Inside a robot's wrist, a mitre gear is pressed on the end of a shaft, beyond the point where a second gear's shaft crosses it. A distance piece fixes how deep the two gears mesh. Positions are along the first shaft, from the crossing point.

- The last bearing's inner ring ends at −19.5 mm. The ring is 17 mm in bore and 21.2 outside.
- The gear's hub face has to stand at +2 mm.
- Between them the shaft is 16.5 mm in diameter.
- The second shaft points at the first from the side and ends 11.2 mm from its axis.
- The piece turns with the shaft at up to 6,500 rpm and takes the press force when the gear is fitted.
- It runs in fluid grease.
- 1,500 a year.

Only one size matters: the length of 21.5 mm, from −19.5 to +2, because it sets the mesh. A turned ring, faced at both ends, holds that length and keeps its faces parallel. Free-cutting steel suits a small part with no wear and no bending.

The bore is 16.6 mm, a loose fit on the 16.5 mm shaft, so the ring slides on and the faces alone locate it.

The outside has two limits. It must be well over 17 mm to bear on the bearing's inner ring, and under 21.2 mm so that it touches nothing but that ring. It also passes the end of the crossing shaft, 11.2 mm from the axis. The corner of the bearing's bore takes 0.3 mm a side, so at 19.8 mm it bears on a ring about 1.1 mm wide, and it clears the crossing shaft by 1.3 mm.

The model, in CadQuery:

```python
"""Pinion spacer."""

import cadquery as cq

FORK_REAR = -168
FORK_RECESS = 7
A5_CROSS_X = -124.5
MITRE_BACK = 19
SLEEVE_SEAT = 36
SPACER_D = 19.8
TUBE_SEAT_D = 16.5
TUBE_GEAR_HUB = 2

# heights from the crossing point; the length sets how deep the two gears mesh
start = FORK_REAR + FORK_RECESS + SLEEVE_SEAT - MITRE_BACK - A5_CROSS_X
end = TUBE_GEAR_HUB

result = (
    cq.Workplane("XY", origin=(0, 0, start))
    .circle(SPACER_D / 2)
    .circle((TUBE_SEAT_D + 0.1) / 2)
    .extrude(end - start)
)
```
